A bench milling machine of about 95 kg stands on two feet, one under each end plate. Please design one foot that serves both ends; two a year.

The end plate is 600 mm long and 10 thick, and its lower edge must stand 20 mm above the bench. That edge can take M5 screws. The gantry has a plate that sweeps 25 mm above the bench, up to 17.5 mm inside the end plate, with screw heads hanging lower from 379 mm either side of the middle.

With the gantry at one end and work clamped on the bed, a foot carries about 800 N. It must not slide or mark the bench, and should damp the cutting noise. At the motor's end, a 6 mm lead has to pass under it, 100 mm from the middle.

Grip and damping call for rubber, and for two pieces a year routing from 20 mm sheet needs no mould. Under the end plate the pressure is 800 N / (600 x 10) = 0.13 MPa, which is light for rubber.

The bar is 710 x 76 mm, with ends crowned by 6 mm. At 20 thick it passes 5 mm under the moving plate, and its ends stop short of the hanging screw heads.

Four M5 screws go up into the end plate. A plain head would pull into the rubber, so each has a 15 mm washer in a 16 mm recess, 11 deep. The heads then stay 5 mm clear of the bench. The screw row is 18 mm off the centreline, so most of the width lies under the machine.

A groove 12 wide and 8 high lets the lead through. Both feet have it, so they are identical. All cuts are made from the underside.

The part in CadQuery (millimetres):

```python
"""Foot bar."""

import cadquery as cq

CLEARANCE = {2: 2.4, 3: 3.4, 4: 4.5, 5: 5.5, 6: 6.6, 8: 9, 12: 13.5}
WASHER_D = 15
WASHER_T = 1
END_T = 10
FOOT_L, FOOT_W, FOOT_T, FOOT_OUT, FOOT_CROWN = 710, 76, 20, 25, 6
FOOT_SCREW_Y, FOOT_SINK, FOOT_SINK_D = (-270, -150, 150, 270), 10, WASHER_D + 1
TUNNEL_Y, TUNNEL_W, TUNNEL_H = 100, 12, 8  # the X motor's lead passes under the foot


def foot_outline():
    """Its ends are all but square, with a slight crown."""
    x, y = FOOT_L / 2 - FOOT_CROWN, FOOT_W / 2
    return (
        cq.Workplane("XY")
        .moveTo(-x, -y)
        .lineTo(x, -y)
        .threePointArc((FOOT_L / 2, 0), (x, y))
        .lineTo(-x, y)
        .threePointArc((-FOOT_L / 2, 0), (-x, -y))
        .close()
    )


# The screws enter from below, in line with the middle of the end plate
FOOT_BAR_HOLES = [(y, FOOT_W / 2 - FOOT_OUT + END_T / 2) for y in FOOT_SCREW_Y]

tunnel = (
    cq.Workplane("XY")
    .box(TUNNEL_W, FOOT_W, TUNNEL_H, centered=(True, True, False))
    .translate((TUNNEL_Y, 0, 0))
)

foot = (
    foot_outline()
    .extrude(FOOT_T)
    .cut(tunnel)
    .faces("<Z")
    .workplane(origin=(0, 0, 0))
    .pushPoints(FOOT_BAR_HOLES)  # wide washers spread the screws' pull on the rubber
    .cboreHole(CLEARANCE[5], FOOT_SINK_D, FOOT_SINK + WASHER_T, FOOT_T)
)

result = foot
```
